Please design the service door in the side wall of a petrol-hydraulic power pack. Behind it are the pump and oil filter, reached only for service, so it needn't open without tools. The wall is flat, 5 mm thick, with an opening 690 mm wide and 606 mm high, its corners rounded to 6 mm. Seen from outside, two weld-on hinges sit at the right edge, 480 mm apart. Behind the left edge a stop strip reaches 26 mm into the door's area and has two M6 threads, 320 mm apart and 13 mm in from the door's edge. The pack swings from a crane among branches, so nothing should stand out to catch. The door must shed most of the rain, since the floor behind it drains, and stay quiet beside a running engine. Volume is 25 a year.

A flat plate of 5 mm S235 does this without any folds. It has the wall's own thickness, so the door lies flush on the outside and no edge catches a branch. At about 16 kg it is heavy for a door, but it is stiff across its 686 mm width and does not drum as thin sheet would.

The door is 686 × 602 mm, which leaves a 2 mm gap all round for paint and for the hinges' tolerance. The corners have a 4 mm radius, inside the opening's own.

Two 6.6 mm holes at the left edge take M6 screws into the stop strip. They pull the door tight against it, so it cannot rattle. The right edge is left plain for the hinge leaves. There is a notch in the top and bottom edges, 20 mm wide and 4 mm deep.

Everything is cut in one laser pass; after the hinges are welded on, it is painted.

CAD program (build123d, mm):

```python
"""Side door."""

from build123d import *

CLEAR = {4: 4.5, 5: 5.5, 6: 6.6, 8: 9, 10: 11, 12: 13.5, 16: 17.5}  # clearance holes
WALL_T = 5
SIDE_DOOR = (686, 602)
STOP_LAP = 26
DOOR_SCREWS = 320
DOOR_NOTCH, DOOR_NOTCH_X = (20, 4), -100


def row(pitch, count):
    return [(k - (count - 1) / 2) * pitch for k in range(count)]


def holes(d, *places):
    """Round holes in the open sketch."""
    with Locations(*places):
        Circle(d / 2, mode=Mode.SUBTRACT)


DOOR_SCREW_X = STOP_LAP / 2 - SIDE_DOOR[0] / 2

with BuildPart() as piece:
    with BuildSketch():
        RectangleRounded(*SIDE_DOOR, 4)
        holes(CLEAR[6], *[(DOOR_SCREW_X, y) for y in row(DOOR_SCREWS, 2)])
        with Locations(*[(DOOR_NOTCH_X, y) for y in row(SIDE_DOOR[1], 2)]):
            Rectangle(DOOR_NOTCH[0], 2 * DOOR_NOTCH[1], mode=Mode.SUBTRACT)
    extrude(amount=WALL_T)

result = piece.part
```
